A flush distribution board's trim frame is held to its wall box at four places, and each clip must let its corner settle on plaster that varies by at least 10 mm, in steps of at most 0.6 mm, by a push from the front alone. Measured backward from the front of a 3 mm thick lug on the frame, in whose 12.7 × 3.3 mm slot the clip must stay fast, the ends of a slot in the box, 11.2 × 3.3 mm over its rear 0.4 mm and flared forward from there at 40° a side, have their rear edges at 18.5 mm with the frame fully in, and further back as it stands off; a sleeve 20 mm wide follows and ends at 49 mm. The shut door's edge is 15 mm ahead of the lug, and a rib stands 8.5 mm from the slot's middle; 240,000 clips a year work indoors and must release undamaged.

I make the clip a flat fork, 3 mm thick, whose two prongs ratchet past the ends of the box's slot. Acetal suits the sliding and repeated flexing. Since the whole outline lies in one plane, the mould forms every tooth without slides.

The prongs measure 12.4 mm over the teeth, so each tooth catches 0.6 behind its edge. Each prong has eleven teeth at 1.2 pitch, which span 12 mm. One row is shifted by half a pitch, so the clip steps by 0.6 while the teeth keep their full length. The tips taper to 8.6 mm across to find the slot.

A head 16 mm wide bears on the front of the lug and holds the frame against a pull. Behind the lug, two barbs 13.6 across take the push when the frame goes in.

The gap between the prongs is 4 mm wide and runs to 4 mm from the front end. The barbs can therefore close by 0.45 each to pass the lug, and the teeth by 0.6 each for release.

The model, in build123d:

```python
"""Frame clip. Fork that snaps into the frame's lug and ratchets into the box: its prongs' teeth are staggered, for 12 mm of adjustment in steps of 0.6.

y runs backward from the clip's front end, which lies 12 ahead of the lug's front; CLIP_Y and STEP_Y are measured from the shut door's edge.
"""

from build123d import *

PLAY = 0.15
BARB = 0.6
CUT = Mode.SUBTRACT
STEP_Y = 33.5
CLIP_LUG = 3
CLIP_Y = 3
CLIP_T = 3
CLIP_W = 16
CLIP_HEAD = 12
CLIP_L, CLIP_NECK, CLIP_FORK, CLIP_BRIDGE, RATCHET_PITCH, RATCHET_H, RATCHET_TEETH = 54, 12.4, 4, 4, 1.2, 0.9, 11

with BuildPart() as clip:
    tip, root = CLIP_NECK / 2, CLIP_NECK / 2 - RATCHET_H
    neck = CLIP_HEAD + CLIP_LUG + PLAY
    with BuildSketch(Plane.YZ):
        for s, first in ((1, 0), (-1, 0.5)):
            catches = [STEP_Y - CLIP_Y + (first + i) * RATCHET_PITCH for i in range(RATCHET_TEETH)]
            half = [(0, 0), (CLIP_L, 0), (CLIP_L, root - 1), *[(y, z) for y in reversed(catches) for z in (tip, root)], (neck + 6, root),
                    (neck + 0.6, tip + BARB), (neck, tip + BARB), (neck, tip), (CLIP_HEAD, tip), (CLIP_HEAD, CLIP_W / 2), (0, CLIP_W / 2)]
            Polygon(*[(y, s * z) for y, z in half[::s]], align=None)
        with Locations((CLIP_L, 0)):
            SlotOverall(2 * (CLIP_L - CLIP_BRIDGE), CLIP_FORK, mode=CUT)
    extrude(amount=CLIP_T / 2, both=True)

result = clip.part
```
